Two covers a year are needed to close one narrow side of a small satellite, between rails 83 mm apart and behind a solar panel that folds over it; the cover also carries a 26 g navigation antenna through 42 g at launch and must stay cool in the sun. Seen from outside, with x from the middle and z from the satellite's lower end, M2.5 screws hold it to rings at x ±36.5, z 26, 167 and 341, the lowest pair also holding a hinge; the antenna has M2 screws at x ±22, z 284 and 328, and a 5 mm plug at x 0, z 306; a flat lead passes inward at x -8, z 14.4; and a tab on the panel, 12 mm wide and 34 long at the cover, swings in at z 251.5. Folded, the panel's back lies 4.5 mm from the cover's outer face, on which two of its studs rest at x ±20, z 339.5; the antenna stands 4 mm high. A circuit board ends below it at z 13, and the top plate's upper face is at z 355.

The antenna asks only 0.026 × 42 × 9.81 = 11 N, and the sheet's own 72 g another 0.072 × 42 × 9.81 = 30 N, so a 1 mm sheet is strong enough. Alone it is not stiff enough: free over the 174 mm between the screws at z 167 and 341, it bows about 1 mm under the antenna, which has only 4.5 - 4 = 0.5 mm to the folded panel, and the two can knock together at launch. So two 5 mm square aluminium bars are bonded with epoxy to its inner face, before painting, at x ±36.5 from z 172 to 336, in line with the screws and just short of the rings. They add 22 g, which asks another 0.022 × 42 × 9.81 = 9 N, but make it some 50 times as stiff along its length: it then bows less than 0.05 mm that way, and at most 0.2 mm more across the 73 mm between the bars, so the antenna stays clear of the panel. Everything else on it is an outline or a hole, which suits laser cutting in 5052-H32 with no tooling for two a year. White thermal paint keeps it cool.

It is 82.6 mm wide, 0.2 mm clear of each rail, and runs from z 13.5 to 354. The tab does not enter straight but on an arc about its hinge, so its opening is 22 × 43 mm: 5 mm free on either side and 4.5 at each end. A notch 10 mm wide and 2 high in the lower edge lets the flat lead in under the hinge. The antenna's plug gets a 6 mm hole.

The model, in FreeCAD:

```python
"""Left cover, lying flat with its outside up: y is the satellite's z, and z = 0 the cover's inner face."""

import FreeCAD as App
import Part
from FreeCAD import Vector

DEPTH = 100
RAIL = 8.5
RAIL_Y = DEPTH / 2 - RAIL
COVER = 1
BODY_TOP = 354
LEVELS = (26, 118, 167, 252, 341)  # middles of the stack rings
LEFT_LEVELS = [LEVELS[k] for k in (0, 1, 2, 4)]
GAP = 0.1
CLEAR = {2: 2.2, 2.5: 2.7, 3: 3.2}  # ISO 273, fine
NARROW_FROM = 13.5
LEAD_NOTCH = (10, 2)
TAB_OPENING, TAB_Z = (22, 43), 251.5
GNSS_Z = 306
GNSS_SCREW = 22
GNSS_PLUG = (5, 5)
HINGE_SCREW = 36.5
BAR, BAR_Z = 5, (172, 336)  # square bars bonded to the inner face, in line with the screws and clear of the rings
WING_SOCKET = (8, 11, 1)  # where the flat lead leaves the panel; only the first, its distance from the middle, is used here
SIDES = (-1, 1)


def holes(d, places):
    return [Part.makeCylinder(d / 2, COVER + 2, Vector(x, y, -1)) for x, y in places]


def span(x, y, z, radius=0.0):
    """A box between two x, two y and two z, its upright edges rounded."""
    box = Part.makeBox(x[1] - x[0], y[1] - y[0], z[1] - z[0], Vector(x[0], y[0], z[0]))
    if radius:
        middle = (z[0] + z[1]) / 2
        upright = [e for e in box.Edges if abs(e.CenterOfMass.z - middle) < 1e-6]
        box = box.makeFillet(radius, upright)
    return box


def corners(x, y):
    return [(i * x, j * y) for i in SIDES for j in SIDES]


LEFT_SCREWS = [(i * HINGE_SCREW, z) for z in LEFT_LEVELS[2:] for i in SIDES]

cover = span((-RAIL_Y + 2 * GAP, RAIL_Y - 2 * GAP), (NARROW_FROM, BODY_TOP), (0, COVER), 0.5)
through = (-1, COVER + 1)
cuts = holes(CLEAR[2.5], LEFT_SCREWS + [(i * HINGE_SCREW, LEVELS[0]) for i in SIDES])
cuts.append(span(
    (-WING_SOCKET[0] - LEAD_NOTCH[0] / 2, -WING_SOCKET[0] + LEAD_NOTCH[0] / 2),
    (NARROW_FROM - LEAD_NOTCH[1], NARROW_FROM + LEAD_NOTCH[1]),
    through,
    1,
))
cuts.append(span(
    (-TAB_OPENING[0] / 2, TAB_OPENING[0] / 2),
    (TAB_Z - TAB_OPENING[1] / 2, TAB_Z + TAB_OPENING[1] / 2),
    through,
    0.5,
))
cuts += holes(CLEAR[2], [(x, GNSS_Z + z) for x, z in corners(GNSS_SCREW, GNSS_SCREW)])
cuts += holes(GNSS_PLUG[0] + 1, [(0, GNSS_Z)])
for tool in cuts:
    cover = cover.cut(tool)

# the stiffening bars, drawn as one with the sheet
for side in SIDES:
    cover = cover.fuse(span((side * HINGE_SCREW - BAR / 2, side * HINGE_SCREW + BAR / 2), BAR_Z, (-BAR, 0)))

result = cover.removeSplitter()
Part.show(result)
```
